Design the piece that joins a robot arm's shoulder servo to the turning hub beneath it.

Measure from the hub's top face, on the turning axis, z up:
- The hub has a pilot, 8 mm across and 1.5 mm high. Four M2.5 screws on a 22 mm circle, at 45° to x, come down through this piece and the hub. Their heads are 1.4 mm high.
- The servo hangs above, tail down. It is 33.5 mm wide in x and 44 mm in y, with its tail face at z = 3.75. Each of the two faces across y has M2.5 threads, 3 mm deep, at x = ±13.5, z = 8.5.
- The shoulder's axis runs along y at z = 48.5.
- The level arm loads that axis with 2.8 N m, and with 10.6 N m at stall, besides 15 N of weight.
- The arm's direction depends on how truly this joint is aligned.

Twenty a year are needed, for indoor use.

The servo must be held by two opposite faces close over a flat hub, which is the shape of a shallow U. One strip of 2 mm aluminium 5052 gives it, laser-cut, bent and anodised. This alloy takes the 2 mm inside radius without cracking.

The legs lie in the plane in which the arm leans, so they take its moment edgewise. In each leg two screws stand 27 mm apart. At stall each carries 10.6 / (2 x 0.027) = 196 N, or 39 MPa on the wall of its hole, far below yield.

The inside is 44.3 mm wide, which lets the servo slip in with 0.15 mm a side. Between floor and tail 1.75 mm remains for the 1.4 mm screw heads. The legs are 13.5 mm tall and end 5 mm above their holes, with 1.5 mm corners.

The screw holes are drilled to 2.6 mm, close round an M2.5 screw, so the screws themselves align the joint. An 8.2 mm hole takes the pilot.

The part in build123d (millimetres):

```python
"""Large bracket."""

import math
from collections import namedtuple
from functools import cache
from build123d import *

SHEET, BEND_R = 2, 2
BRACKET_PLAY = 0.15
FIT = {2: 2.1, 2.5: 2.6}  # jig-drilled holes, by which a screw clocks a link and drives it in shear
Servo = namedtuple("Servo", "top tail w d corner horn_d horn_h pilot_d pcd screw flank_x flank_z face_x face_y socket_x")
LARGE = Servo(13.75, 44.75, 33.5, 44, 3, 26, 2.5, 10, 22, 2.5, (8, 40), 8, (-10.5, 40), 13.5, 22)
SMALL = Servo(11.25, 35.25, 28.5, 34, 2.5, 20.5, 2, 8, 16, 2, (4, 28), 6, (-8, 32), 11, 16)
HUB_PILOT = 8
HEAD_GAP = {LARGE: 1.75, SMALL: 2.25}  # between a bracket's floor and its servo's tail
BRACKET_EAR, BRACKET_R = 5, 1.5
DOWN = (Align.CENTER, Align.CENTER, Align.MAX)
X, Y, Z = Vector(1, 0, 0), Vector(0, 1, 0), Vector(0, 0, 1)


def facing(point, way):
    """A place at the point whose z looks that way."""
    way = Vector(way)
    return Plane(origin=point, x_dir=Y if abs(way.X) > 0.5 else X, z_dir=way).location


def holes(points, way, d, depth):
    """Round holes that open toward 'way' at the points."""
    with Locations(*[facing(p, way) for p in points]):
        Cylinder(d / 2, depth, align=DOWN, mode=Mode.SUBTRACT)


def both(half):
    return (-half, half)


def circle_of(pcd, angles=(45, 135, 225, 315)):
    return [(pcd / 2 * math.cos(math.radians(a)), pcd / 2 * math.sin(math.radians(a))) for a in angles]


SQUARE = range(0, 360, 90)


def bracket_floor(s):
    """How far a bracket's underside lies below its servo's axis."""
    return s.tail + HEAD_GAP[s] + SHEET


def channel(width, inside, height):
    """A U of bent sheet on z = 0, its legs to each side of y."""
    with BuildSketch(Plane.YZ) as section:
        with Locations((0, height)):
            RectangleRounded(inside + 2 * SHEET, 2 * height, BEND_R + SHEET)
            RectangleRounded(inside, 2 * (height - SHEET), BEND_R, mode=Mode.SUBTRACT)
            Rectangle(2 * inside, 2 * height, align=(Align.CENTER, Align.MIN), mode=Mode.SUBTRACT)
    extrude(section.sketch, width / 2, both=True)


def bracket_ear(s):
    """The height of a bracket's side screws over its underside."""
    return bracket_floor(s) - s.face_x[1]


def bracket_holes(s):
    """The small bracket fits both horns."""
    return [(p, FIT[2.5]) for p in circle_of(LARGE.pcd)] + [(p, FIT[2]) for p in circle_of(SMALL.pcd, SQUARE) if s is SMALL]


def servo_bracket(s):
    with BuildPart() as bracket:
        channel(s.w, s.d + 2 * BRACKET_PLAY, bracket_ear(s) + BRACKET_EAR)
        fillet(bracket.edges().filter_by(Axis.Y).group_by(Axis.Z)[-1], BRACKET_R)
        holes([(0, 0, SHEET)], Z, HUB_PILOT + 0.2, SHEET)
        for p, d in bracket_holes(s):
            holes([(*p, SHEET)], Z, d, SHEET)
        holes([(x, s.d, bracket_ear(s)) for x in both(s.face_y)], Y, FIT[2.5], 2 * s.d)
    return bracket.part


@cache
def make_large_bracket():
    return servo_bracket(LARGE)


result = make_large_bracket()
```
